The bin slides into a floor robot from behind, and owners want to see how full it is. With the lid's filter shaft (89 ml) inside, it must still hold 500 ml. Datum: floor under the robot's centre, rear +y, mm.
- Bay: 171 wide, rails at z 26.7, wedges 169.4 apart at the front foot. Outer radius up to 163.
- Front face at y 44. Dirt enters at x ±34, z 30 to 39.6; air leaves at x 36 to 76, z 58.5 to 65. Seals there push back with 7 N.
- Lid: underside z 69.2, on a gasket. It turns on 2 mm pins at y 40.9, z 68; its knuckles end at x ±25.8. A hasp closes it at the rear, 9° left of the middle, at z 58.5.
- Latch: 25.5 wide as far back as y 149.3 and 22.1 behind that, slides 2.5 down at (0, 151), on a spring whose foot is at z 42. Its 5.5 mm post runs down inside the spring to z 40.
- Water tank beneath: 8 x 3 magnets at (±55, 97), 4 mm pegs at (±70, 97).

50,000 a year.

Clear ABS shows the dirt, and injection moulding gives tub, hinge lugs and latch seat in one piece. Walls are 1.6 mm. The sides have 0.7° of draft, so the foot is about 169 mm wide and the wedges centre it.

The tub is 41.4 mm high and holds about 707 ml gross. Filter shaft and latch recess take 89 and 21, which leaves about 600.

At the rear, a recess 26 mm wide takes the latch. A 2 mm shelf across it at z 42 carries the spring, and upright ribs guide the latch. A ramped barb on the outer wall lets the hasp slide down and snap under.

The floor has pockets for the magnets, and one hole and one slot for the tank's pegs, so that two pegs never fight over their spacing. Two lugs outside the lid's knuckles hold the hinge pins. Front windows and hinge holes are cored by slides.

The model, in CadQuery:

```python
"""Dust bin."""

import math
import cadquery as cq

BAY_X = 85.5
BAY_Y = 44
RAIL_Z = 26.7
PIN_D = 2
THROAT_X = 34
THROAT_Z = (30, 39.6)
OUTLET_X = (36, 76)
OUTLET_Z = (58.5, 65)
BIN_X = 85
BIN_R = 161.3
BIN_T = 1.6
BIN_DRAFT = 0.7
BIN_Z = (RAIL_Z + 0.1, 68.2)
NICHE_X = 13
NICHE_Y = 143.5
SHELF_Z = 42
LATCH_Y = 151
LATCH_POST = 5.5
RAMP_X = (5, 6.6)
GUIDE_Y = NICHE_Y + 6
HINGE_X = 26
HINGE_Y = 40.9
HINGE_Z = 68
HASP_ANGLE, HASP_W, HASP_LEG, HASP_Z, HASP_BITE = -9, 18, 3, 58.5, 0.7  # the lid's catch, round from straight behind
MAGNET_AT, MAGNET_D, MAGNET_T, TANK_PEG_AT, TANK_PEG = (55, 97), 8, 3, (70, 97), 4
SIDES = (1, -1)  # left, right


def both(*spots):
    """The spots on the left side and their twins on the right."""
    return [(side * x, y) for side in SIDES for x, y in spots]


def block(x0, x1, y0, y1, z0, z1, draft=0):
    """A rectangle at z0, extruded to z1, its sides leaning in by the draft."""
    return (
        cq.Workplane(origin=((x0 + x1) / 2, (y0 + y1) / 2, z0))
        .rect(abs(x1 - x0), abs(y1 - y0))
        .extrude(z1 - z0, taper=draft)
    )


def pegs(spots, d, z0, z1, draft=1):
    return cq.Workplane(origin=(0, 0, z0)).pushPoints(spots).circle(d / 2).extrude(z1 - z0, taper=draft)


def cassette_outline(half, r, inset=0, front=BAY_Y):
    return (
        cq.Sketch()
        .circle(r - inset)
        .push([(0, (front + inset + 200) / 2)])
        .rect(2 * (half - inset), 200 - front - inset, mode="i")
        .reset()
        .vertices()
        .fillet(max(3.6 - inset, 0.6))
    )


def niche(z0, z1, draft, grow=0):
    """The recess for the latch, in the bin's rear wall, widening from z0 to z1."""
    grow += abs(z1 - z0) * math.tan(math.radians(draft))
    return block(-NICHE_X - grow, NICHE_X + grow, NICHE_Y - grow, 200, z1, z0, draft)


def bin_window(x0, x1, z0, z1):
    return (
        cq.Workplane(origin=((x0 + x1) / 2, BAY_Y + 0.5, (z0 + z1) / 2))
        .box(x1 - x0, 5, z1 - z0)
        .edges("|Y")
        .fillet(1.5)
    )


HASP_Y, BARB_X = BIN_R + 0.3, HASP_W / 2 - HASP_LEG - 0.6

z0, z1 = BIN_Z
tub = (
    cq.Workplane(origin=(0, 0, z1))
    .placeSketch(cassette_outline(BIN_X, BIN_R))
    .extrude(z0 - z1, taper=BIN_DRAFT)
)
cavity = (
    cq.Workplane(origin=(0, 0, z1))
    .placeSketch(cassette_outline(BIN_X, BIN_R, BIN_T))
    .extrude(z0 + BIN_T - z1, taper=BIN_DRAFT)
    .cut(niche(z1, z0 + BIN_T, BIN_DRAFT, BIN_T))
)
tub = tub.cut(cavity)
tub = tub.cut(niche(SHELF_Z, z1, 0.5))  # the shelf that is left carries the latch's spring
tub = tub.cut(niche(SHELF_Z - 2, z0, 0.5))

for side in SIDES:  # upright ribs, between which the latch slides
    tub = tub.union(block(side * RAMP_X[0], side * RAMP_X[1], NICHE_Y - 0.5, NICHE_Y + 0.1, SHELF_Z, z1))
    tub = tub.union(
        block(side * (NICHE_X - 1.7), side * (NICHE_X + 0.8), GUIDE_Y, GUIDE_Y + 1.6, SHELF_Z, z1, 0.5)
    )
tub = tub.cut(pegs([(0, LATCH_Y)], LATCH_POST + 0.2, SHELF_Z - 2, SHELF_Z, 0))

tub = tub.union(pegs(both(MAGNET_AT), MAGNET_D + 3.4, z0 + BIN_T, z0 + MAGNET_T + BIN_T))
tub = tub.cut(pegs(both(MAGNET_AT), MAGNET_D + 0.2, z0, z0 + MAGNET_T + 0.05, 0.5))

# a hole and a slot for the tank's pegs
hole_at, slot_at = both(TANK_PEG_AT)
slack = 0.8
boss_d, pocket_d = TANK_PEG + 3.2, TANK_PEG + 0.3
boss_z, pocket_z = z0 + TANK_PEG + 2, z0 + TANK_PEG + 0.4
tub = tub.union(pegs([hole_at], boss_d, z0 + BIN_T, boss_z))
tub = tub.cut(pegs([hole_at], pocket_d, z0, pocket_z, 2))
tub = tub.union(
    cq.Workplane(origin=(*slot_at, z0 + BIN_T))
    .slot2D(2 * slack + boss_d, boss_d)
    .extrude(boss_z - z0 - BIN_T, taper=1)
)
tub = tub.cut(
    cq.Workplane(origin=(*slot_at, z0))
    .slot2D(2 * slack + pocket_d, pocket_d)
    .extrude(pocket_z - z0, taper=2)
)

# the lid's hasp slides down it and snaps under
barb = (
    cq.Workplane("YZ")
    .polyline([
        (BIN_R - 1, HASP_Z + 0.1),
        (HASP_Y + HASP_BITE, HASP_Z + 0.1),
        (HASP_Y + HASP_BITE, HASP_Z + 0.9),
        (BIN_R + 0.05, z1),
        (BIN_R - 1, z1),
    ])
    .close()
    .extrude(BARB_X, both=True)
    .rotate((0, 0, 0), (0, 0, 1), HASP_ANGLE)
)
tub = tub.union(barb)

for side in SIDES:
    plane = cq.Workplane("YZ", origin=(side * HINGE_X, 0, 0))
    lug = plane.center(HINGE_Y, HINGE_Z).circle(5.2 / 2).extrude(side * 3)
    web = (
        cq.Workplane("YZ", origin=(side * HINGE_X, 0, 0))
        .polyline([
            (HINGE_Y, HINGE_Z - 2.5),
            (BAY_Y + 1, HINGE_Z - 2.9),
            (BAY_Y + 1, z1),
            (BAY_Y - 0.2, z1),
            (HINGE_Y + 1.5, HINGE_Z + 2),
        ])
        .close()
        .extrude(side * 3)
    )
    tub = tub.union(lug.union(web))
tub = tub.cut(
    cq.Workplane("YZ", origin=(0, HINGE_Y, HINGE_Z)).circle((PIN_D - 0.03) / 2).extrude(BAY_X, both=True)
)

tub = tub.cut(bin_window(-THROAT_X, THROAT_X, *THROAT_Z))
tub = tub.cut(bin_window(*OUTLET_X, *OUTLET_Z))

result = tub
```
